Hold a lithium-ion pack down in a metal hull, and carry a circuit board above it. The pack weighs 455 g and must stay put in a 45 g shock, which lifts it with 200 N.

Origin: middle of the pack's top face, z up. The pack is 167 long in x and 67 in y. Two foam pads, 20 x 56 x 2, centred at x ±45, lie on it and should be squeezed by 0.7. The hull offers four bosses at x ±47, y ±41, with tops at z -12, cored for M3 thread-forming screws.

The board is 110 x 60, and its underside belongs at z 8.8. It has holes for M3 screws at x ±50, y ±25, and will be taken out for service several times. The space is dry, but a cell may fail hot. 5,000 a year.

A cover beside lithium cells should not feed a fire, so it is moulded in flame-retardant PC-ABS. The pads' squeeze puts its underside 1.3 mm above the pack.

Four hollow legs, 9.4 mm across at the foot, stand beyond the pack's long sides and reach down 13.3 mm to the bosses. The pads lie almost in line with them, so the force runs along two beams of 82 mm span. Each has three ribs, 1.4 mm wide and 4 mm high, on the 1.8 mm plate. With 100 N spread over 56 mm and the feet taken as hinges, the moment is 50 x 41 - 50 x 14 = 1,350 N mm. On about 32 mm³ that is 42 MPa, under a yield near 55.

The ribs end 1.7 mm below the board. Four posts carry it at its height, and they are cored for brass M3 inserts, since threads cut in plastic would wear out with repeated service.

The model, in FreeCAD:

```python
"""Battery cover. Holds the pack down by two ribbed beams on four hollow legs, and carries the main board; z = 0 is its underside."""

import math
import FreeCAD as App
import Part
from FreeCAD import Vector

DRAFT = 0.6
RIB = 1.4
INSERT_BOSS_R = 4
RIB_PITCH = 18.8
RIB_TOP = -27
HULL_BOSS_TOP = -19
PACK_HEIGHT = 19
PACK_MAT = (160, 69, 1)
PACK_PAD = (20, 56, 2)
PAD_SQUEEZE = 0.7
COVER_SIZE, COVER_WALL, COVER_RIB, COVER_RIB_PITCH, COVER_LEG_R, COVER_LEG = (112, 66), 1.8, 4, 3.6, 4.7, (2.5 * RIB_PITCH, 41)
MAIN_SCREW = (50, 25)
MAIN_BOARD_Z = 1.8


def tan(angle):
    return math.tan(math.radians(angle))


def both_sides(places):
    return [(side * x, *rest) for x, *rest in places for side in (-1, 1)]


def corners(x, y):
    return both_sides([(x, -y), (x, y)])


PACK_Z = RIB_TOP + PACK_MAT[2]
PACK_TOP = PACK_Z + PACK_HEIGHT
COVER_Z = PACK_TOP + PACK_PAD[2] - PAD_SQUEEZE


def cone(x, y, z0, r0, z1, r1):
    """An upright, drafted pin or boss."""
    if z0 > z1:
        z0, r0, z1, r1 = z1, r1, z0, r0
    return Part.makeCone(r0, r1, z1 - z0, Vector(x, y, z0))


def drafted(x, y, z0, radius, z1, draft=DRAFT):
    """A pin that has this radius at z0 and widens toward z1."""
    return cone(x, y, z0, radius, z1, radius + abs(z1 - z0) * tan(draft))


def outline(centres, radius, z):
    """A closed outline of equal arcs about these centres, counterclockwise from +x, joined by lines."""
    turn = 360 / len(centres)
    arcs = [Part.makeCircle(radius, Vector(x, y, z), Vector(0, 0, 1), i * turn, (i + 1) * turn) for i, (x, y) in enumerate(centres)]
    edges = []
    for i, arc in enumerate(arcs):
        edges += [Part.makeLine(arcs[i - 1].Vertexes[-1].Point, arc.Vertexes[0].Point), arc]
    return Part.Wire(edges)


def slab(centres, z0, r0, z1, r1):
    """A drafted slab whose rounded corners go from r0 at z0 to r1 at z1."""
    return Part.makeLoft([outline(centres, r0, z0), outline(centres, r1, z1)], True, True)


def rectangle(x, y, half_x, half_y):
    return [(x + half_x, y + half_y), (x - half_x, y + half_y), (x - half_x, y - half_y), (x + half_x, y - half_y)]


def rib(start, end, width, tip, root, draft=DRAFT):
    """An upright rib between two points along x or y, as wide as given at its tip."""
    (x0, y0), (x1, y1) = start, end
    radius = 0.7 * min(width, 2) / 2
    half_x = max(abs(x1 - x0), width) / 2 - radius
    half_y = max(abs(y1 - y0), width) / 2 - radius
    centres = rectangle((x0 + x1) / 2, (y0 + y1) / 2, half_x, half_y)
    return slab(centres, root, radius + abs(root - tip) * tan(draft), tip, radius)


foot, top, legs, posts = HULL_BOSS_TOP - COVER_Z, COVER_WALL + COVER_RIB, corners(*COVER_LEG), corners(*MAIN_SCREW)
(leg_x, leg_y), rim = COVER_LEG, COVER_SIZE[1] / 2 - 1.5

inset = COVER_WALL * tan(1)
slot_r = COVER_LEG_R + 0.4
cover = slab(rectangle(0, 0, COVER_SIZE[0] / 2 - 2, COVER_SIZE[1] / 2 - 2), 0, 2, COVER_WALL, 2 - inset)
cover = cover.multiFuse([slab([(x, leg_y), (x, -leg_y)], 0, slot_r, COVER_WALL, slot_r - inset) for x in (-leg_x, leg_x)]).removeSplitter()

cover = cover.multiFuse([drafted(x, y, end, COVER_LEG_R, root, 1) for x, y in legs for end, root in ((foot, 0), (top, 1))]).removeSplitter()
ribs = [rib((x + k * COVER_RIB_PITCH, -leg_y), (x + k * COVER_RIB_PITCH, leg_y), RIB, top, 1, 1) for x in (-leg_x, leg_x) for k in (-1, 0, 1)]
ribs += [rib((-leg_x, y), (leg_x, y), RIB, top, 1, 1) for y in (-rim, 0, rim)]
cover = cover.multiFuse(ribs).removeSplitter()
cover = cover.cut([drafted(x, y, foot + COVER_WALL, COVER_LEG_R - 1.5, top + 1, 1) for x, y in legs])
cover = cover.multiFuse([drafted(x, y, MAIN_BOARD_Z - COVER_Z, INSERT_BOSS_R, 0.5, 1) for x, y in posts]).removeSplitter()
cover = cover.cut([drafted(x, y, -1, 1.92, MAIN_BOARD_Z - COVER_Z + 1) for x, y in posts])
cover = cover.cut([Part.makeCylinder(1.7, 3 * COVER_WALL, Vector(x, y, foot - 1.5 * COVER_WALL)) for x, y in legs])

result = cover.removeSplitter()
Part.show(result)
```
